Eight road wheels carry each of our tracked snow vehicles, which makes 2,000 a year. The wheel rolls on the inside of a track of acetal links, whose running face lies 42 mm below the axle. The links have no running face in their middle 14 mm, so a wheel 20 mm wide bears on 3 mm at each side.

It turns on two 608 ball bearings (8 x 22 x 7 mm) whose inner rings are held 6 mm apart by a spacer of 11 mm diameter. The links' guide horns pass on both sides: their inner faces are 21.4 mm apart at the root, and they stand 13.5 mm above the running face. The plates that hold the axle are 32 mm apart.

On a ridge one wheel may carry half the laden weight, 190 N. It works in wet snow and slush, from -20 to 40 °C, at up to 12 km/h.

2,000 a year justify a mould, and acetal takes up little water and stays tough in frost. The radius of 42 mm is given by the axle's height. The width is 20 mm: two bearings and their spacer, and 0.7 mm free to the horns on each side.

Rim, five spokes and hub run the full width, with walls of about 2.4 to 3.5 mm, so that the wheel cools evenly and stays round. Open windows between the spokes let snow fall out. If one spoke carries all 190 N, it bears 190 / (2.45 x 20) = 3.9 MPa at its thinnest.

The rim bears far more when the load comes midway between two spokes. Taken as a beam built in at both, 48 mm long, 20 mm wide and 2.86 mm thick on average, it sees 190 x 48 / 8 = 1,140 N mm, or 1,140 / (20 x 2.86² / 6) = 42 MPa. Acetal yields at about 65 MPa, but at only some 50 MPa at 40 °C, so the rim as drawn holds with little to spare. Before the mould is made, the rim should grow inward from 3 to 3.5 mm at mid-width, which brings this down to 30 MPa.

The mould parts at mid-width, and everything drafts away from there: 0.6 degrees on the tread and 1 degree in the windows.

A drafted seat wouldn't hold a bearing square. The seats are therefore moulded with 0.4 mm of stock all round and bored to 21.92 mm, 7 deep, for a press fit. A land between them sets the outer rings 6 mm apart, like the inner ones.

The part in CadQuery (millimetres):

```python
"""Road wheel. Its axle lies along z, and z = 0 is mid-width. Rim, spokes and hub run the full width."""

import cadquery as cq

DRAFT = 1
BORE_DRAFT = 0.6
LEAD_IN = 0.5
WHEEL_R = 42
WHEEL_W = 20
SPOKES = 5
B608 = (8, 22, 7)
WHEEL_SEAT = B608[1] - 0.08

radius = WHEEL_R

hub, half = B608[1] / 2 + 2.5, WHEEL_W / 2

windows = (
    cq.Sketch()
    .circle(radius - 3)
    .circle(hub, mode="s")
    .parray(radius / 2, 0, 360, SPOKES)
    .rect(radius, 2.8, mode="s")
    .reset()
    .vertices()
    .fillet(2.2)
)

bore = cq.Workplane("XY").circle(B608[1] / 2 - 1).extrude(half, taper=-DRAFT)

# A bearing's seat, with a chamfered mouth.
mouth = WHEEL_SEAT / 2
seat = (
    cq.Workplane("XZ")
    .polyline(
        [
            (0, half - B608[2]),
            (mouth, half - B608[2]),
            (mouth, half - LEAD_IN),
            (mouth + LEAD_IN, half),
            (0, half),
        ]
    )
    .close()
    .revolve(360, (0, 0), (0, 1))
)

# The upper half of the wheel, mirrored at mid-width.
wheel = (
    cq.Workplane("XY")
    .circle(radius)
    .extrude(half, taper=BORE_DRAFT)
    .cut(cq.Workplane("XY").placeSketch(windows).extrude(half, taper=-DRAFT))
    .cut(bore)
    .cut(seat)
    .mirror("XY", union=True)
)

result = wheel
```
